This wall closes the rear of a tape robot's aisle in a rack unit, indoors; 4,000 are needed a year. From the case's centreline, underside and the wall's front face (x, height, depth in mm), 3 mm rivets join it at depth 10 to the sides (x ±220.3, heights 30, 140) and floor pads (x ±128, ±195, height 3.1), and to shelf tabs 1.9 ahead (±115, 90.5) and dividers behind (±100, 164); M3 cover screws land at height 172.1, at x ±200 (42 ahead), 104 and −125 (13 ahead). It carries a board on 6 mm standoffs at (−171, 44), (−171, 152), (−100, 47), (−100, 131), and sockets by M3 at x 127, heights 20, 56, 100, 136; it passes a gripper 118 wide at heights 12 to 163, air to 60 mm fans at (174, 49) and (174, 129), 3.5 mm pins at (±211, 36) and (±211, 123), nine cables through grommets at (−192, 58), (−192, 104) and (108, 72), with a spare one at (−192, 140), and, along the floor at 1.2, a flat cable, and stops the robot's base at height 2.7 to 5.2. Ties at x −20, 15 and 50, height 6.5, hold the cables that cross behind it.

So many holes and threads in one flat wall suit 1 mm galvanised steel on a turret punch, with tapped collars for the M3 screws and dimples that reach the shelf tabs 1.9 mm ahead.

The sides and feet bend to the rear, where the rivets are. The top flanges bend forward under the cover screws.

The window is 128 mm wide, 5 mm more than the gripper on each side, and runs from height 10 to 169. Strips 7 mm high below it and 4.5 mm above it join the two halves.

Between the feet the lower edge lies at height 3. That leaves 1.8 mm over the floor for the flat cable, and still catches the robot's base at 2.7 to 5.2.

Each fan gets a field of 100 square holes of 4.8 mm, or 2,300 mm² open. The board's standoffs are pressed into 4.2 mm holes, and the cable holes are 10 mm for grommets.

CAD program (CadQuery, mm):

```python
"""Bulkhead. Between the aisle and the rear bays.

y runs to the rear from the case's front edge; the wall's front face, the brief's depth 0, is at y = 537.
"""

import cadquery as cq

SIDES = (1, -1)  # right, left
T, BEND, FLOOR = 1, 1, 1.2  # case sheet, its inside radius, and the chassis's thicker sheet
RIVET_HOLE = 3.2
CLINCH_HOLE = 4.2
COLLAR_D, COLLAR_H = 3, 1.1
DIMPLE_D = 7
DIMPLE_H = 1.9
VENT, VENT_PITCH = 4.8, 6.2
HALF = 221.5
HEIGHT = 175
INNER = HALF - FLOOR
LEDGE = HEIGHT - T - DIMPLE_H  # top of the flanges that carry the cover
SILL = FLOOR + DIMPLE_H  # underside of the flanges that are riveted to the floor
MIDDLE_SCREWS = [(200, 495), (-200, 495), (104, 524), (-125, 524)]
BULKHEAD_Y = 537
WINDOW = 64
WINDOW_Z = (10, 169)
REAR_FOOT = (118, 210)
FLOOR_RIVETS = [(x, BULKHEAD_Y + 10) for x in (-195, -128, 128, 195)]
LEVEL = 87
SHELF_END_RIVET = (115, LEVEL + 3.5)
COIL_X = 211
COIL_Z = 36
BAYS = [(s, k * LEVEL) for k in (0, 1) for s in SIDES]  # lower right, lower left, upper right, upper left
BULKHEAD_TIES = [(x, 6.5) for x in (-20, 15, 50)]
TIE_HOLE = 3
DIVIDER_X = 90
MODULE_H = 70
MODULE_Z = (14, 94)
WALL_RIVETS, LEG_RIVET = (30, 140), (100, 164)
BACKPLANE_SCREWS = [(171, 44), (171, 152), (100, 47), (100, 131)]
SOCKET_X, SOCKET_RISE, SOCKET_SCREWS, FAN_X = 127, 24, (-18, 18), 174
GROMMETS = [(-192, 58), (-192, 104), (-192, 140), (108, 72)]


def about(middle, size):
    return middle - size / 2, middle + size / 2


def sided(s, span):
    return tuple(s * v for v in span)


def block(x, y, z):
    size = [abs(b - a) for a, b in (x, y, z)]
    return cq.Workplane("XY", origin=(min(x), min(y), min(z))).box(*size, centered=False)


def formed(outer, inner, bends):
    """Bent sheet: what is left between two blocks, rounded at the bends."""
    return block(*outer).edges(bends).fillet(BEND + T).cut(block(*inner).edges(bends).fillet(BEND))


def holes(plane, origin, points, d, reach=4):
    return cq.Workplane(plane, origin=origin).pushPoints(points).circle(d / 2).extrude(reach, both=True)


SOCKET_SCREW_AT = [(SOCKET_X, z + SOCKET_RISE + dz) for z in MODULE_Z for dz in SOCKET_SCREWS]

y, half = BULKHEAD_Y + T / 2, INNER - 4
front, back = about(y, T)
rise = (SILL + 3, LEDGE - 4)

wall = formed(
    ((-INNER, INNER), (front, y + 16), rise),
    ((-INNER + T, INNER - T), (back, y + 16), rise),
    "|Z and <Y",
)
wall = wall.union(block(about(0, 2 * REAR_FOOT[0] - 4), (front, back), (3, 8)))  # the sled's rear stop; its flat cable passes underneath
wall = wall.union(block(about(0, 2 * DIVIDER_X), (front, back), (160, HEIGHT - T - 0.5)))
for s in SIDES:
    span = sided(s, REAR_FOOT)
    foot = formed(
        (span, (front, y + 16), (SILL, 10)),
        (span, (back, y + 16), (SILL + T, 10)),
        "|X and <Y and <Z",
    )
    span = sided(s, (98.5, half))
    ledge = formed(
        (span, (489, back), (160, LEDGE)),
        (span, (489, front), (160, LEDGE - T)),
        "|X and >Y and >Z",
    )
    wall = wall.union(foot).union(ledge)
    wall = wall.cut(block(sided(s, (90, 186)), (480, 517), about(LEDGE, 4)))
wall = wall.cut(block(about(0, 2 * WINDOW), about(y, 2), WINDOW_Z))

wall = wall.cut(holes("YZ", (0, 0, 0), [(BULKHEAD_Y + 10, z) for z in WALL_RIVETS], RIVET_HOLE, HALF))
wall = wall.cut(holes("XY", (0, 0, SILL), FLOOR_RIVETS, RIVET_HOLE))
for points, d in (
    ([(s * LEG_RIVET[0], LEG_RIVET[1]) for s in SIDES], RIVET_HOLE),
    ([(s * COIL_X, COIL_Z + up) for s, up in BAYS], 4),  # release by a pin
    ([(-x, z) for x, z in BACKPLANE_SCREWS], CLINCH_HOLE),
    (GROMMETS, 10),
    (BULKHEAD_TIES, TIE_HOLE),
):
    wall = wall.cut(holes("XZ", (0, y, 0), points, d))

# Fields of square holes
for z in MODULE_Z:
    vents = (
        cq.Workplane("XZ", origin=(FAN_X, y, z + MODULE_H / 2))
        .rarray(VENT_PITCH, VENT_PITCH, 10, 10)
        .rect(VENT, VENT)
        .extrude(2 * T, both=True)
    )
    wall = wall.cut(vents)

# Extruded and tapped collars, standing on the sheet's face
for plane, origin, points, height in (
    ("XY", (0, 0, LEDGE - T), MIDDLE_SCREWS, -COLLAR_H),
    ("XZ", (0, BULKHEAD_Y, 0), SOCKET_SCREW_AT, COLLAR_H),
):
    collars = cq.Workplane(plane, origin=origin).pushPoints(points).circle((COLLAR_D + T) / 2).extrude(height)
    wall = wall.union(collars).cut(holes(plane, origin, points, COLLAR_D, T + COLLAR_H))

# Dimples for the shelf's end rivets
for s in SIDES:
    x, z = s * SHELF_END_RIVET[0], SHELF_END_RIVET[1]
    raised, sunk = [
        cq.Workplane(
            obj=cq.Solid.makeCone(
                DIMPLE_D / 2 + DIMPLE_H, DIMPLE_D / 2, DIMPLE_H, cq.Vector(x, face, z), cq.Vector(0, -1, 0)
            )
        )
        for face in (front, back)
    ]
    wall = wall.union(raised).cut(sunk)
    wall = wall.cut(holes("XZ", (0, BULKHEAD_Y, 0), [(x, z)], RIVET_HOLE, 2 * DIMPLE_H))

result = wall
```
